People lean on top of this cleaning robot, and two roof beams pass the load down to a steel deck. Four of these parts hold the beams up.

- Distance from the deck's top to the beam's underside: 145 mm.
- Below: 6 mm deck with a 5.5 mm hole, M5 × 16 screw from underneath.
- Above: 30 mm wide beam with a 2 mm lower wall, M5 × 10 screw from above.
- Load: 300 N on a beam's overhanging end, which puts 390 N downward on the nearer pillar and pulls its partner up with 90 N.
- Rubber edging round an opening in the deck comes within 10.5 mm of one pillar's axis.
- Dry, indoors, unseen.
- 1,200 a year.

A plain round bar with a thread in each end is the least work for 1,200 a year. It is sawn to 145 mm, drilled and tapped, with no turning and no welding.

Strength hardly matters: 390 N on a 16 mm bar is 1.9 MPa. The diameter comes from the joints. At 16 mm there are 5.5 mm of metal round the M5 thread and a broad, square foot that keeps the pillar upright when the screw is tight. The bar also stays about 2.5 mm clear of the edging.

I choose 6061-T6 aluminium, as it saws and taps quickly and needs no coating indoors.

The threads are 14 mm deep. The lower screw enters 10 mm and the upper one 8 mm, so neither reaches the bottom, and the bar can go in either way up.

The model, in CadQuery:

```python
"""Beam pillar."""

import cadquery as cq

PITCH = {3: 0.5, 4: 0.7, 5: 0.8, 6: 1, 8: 1.25, 10: 1.5, 12: 1.75}

ROOF_Z = 593
UPPER_DECK_Z = 422
UPPER_DECK_T = 6
UPPER_DECK_TOP = UPPER_DECK_Z + UPPER_DECK_T
PILLAR_D = 16
BEAM_H = 20
BEAM_Z = ROOF_Z - BEAM_H


def tapped(body, face, d, depth):
    """A blind tapped hole in the middle of the face, with the tap drill three pitches deeper."""
    return (
        body.faces(face)
        .workplane()
        .hole(d, depth)
        .faces(face)
        .workplane()
        .hole(d - PITCH[d], depth + 3 * PITCH[d])
    )


PILLAR_THREAD = 14
length = BEAM_Z - UPPER_DECK_TOP

rod = cq.Workplane("XY").circle(PILLAR_D / 2).extrude(length)
for end in (">Z", "<Z"):
    rod = tapped(rod, end, 5, PILLAR_THREAD)

result = rod
```
